A spindle's drawbar must not turn in the shaft while the gripper's cone is screwed on or off, and it needs an end stop for when the springs pull it back with no tool in place. The shaft has a hardened hexagonal bore of 17 mm across flats that ends in a round air gallery, 20 mm in diameter and 3 mm long, whose rear wall is a flat step with a 12.9 mm hole; the drawbar ends its M10 x 1 thread at a 12.1 mm shoulder level with that step when stopped, and the cone's end tightens 10 mm ahead of the shoulder. The springs press with 1.85 kN at the stop, the travel is 7.5 mm, and cleaning air from the step must pass forward to the socket. One per spindle, 300 a year.

It slides in a hardened steel hexagon and knocks against a steel step, so I choose aluminium bronze, which won't seize there. It is turned from bar and its six flats are milled.

The flats are 16.9 mm apart, 0.1 mm less than the bore, so the bush slides freely and still takes the torque of the key. The M10 x 1 thread runs right through its 10 mm length. Tightened between the drawbar's shoulder and the cone, the bush also locks the cone.

The corners are turned down to 18 mm, while the shaft's hexagon measures 19.6 mm across its corners. That leaves six air passages of together about 8 mm². On the step some 100 mm² remain in contact, so 1.85 kN gives about 18 MPa, low for this bronze.

The model, in OpenSCAD:

```openscad
// Stop bush. Keys the drawbar to the shaft, locks the cone, and stops both when there is no tool. Air passes its corners to the taper.

$fn = 96;

EDGE = 0.3;  // chamfer on turned edges
M10_FINE = [10, 1];  // diameter, pitch
// hexagon in the shaft: keys the drawbar, and holds the shaft while its nuts are tightened
KEY = 17;
KEY_CORNERS = 18;
KEY_PLAY = 0.1;
BUSH_L = 10;
eps = 0.01;

// A turned tube with all its edges chamfered.
module tube(outside, bore, start, end, edge = EDGE) {
    ro = outside / 2;
    ri = bore / 2;
    rotate_extrude()
        polygon([
            [ri + edge, start], [ro - edge, start],
            [ro, start + edge], [ro, end - edge],
            [ro - edge, end], [ri + edge, end],
            [ri, end - edge], [ri, start + edge]
        ]);
}

module key_hexagon(start, end) {
    translate([0, 0, start])
        cylinder(r = (KEY - KEY_PLAY) / 2 / cos(30), h = end - start, $fn = 6);
}

intersection() {
    tube(KEY_CORNERS, M10_FINE[0], 0, BUSH_L);
    key_hexagon(-eps, BUSH_L + eps);
}
```
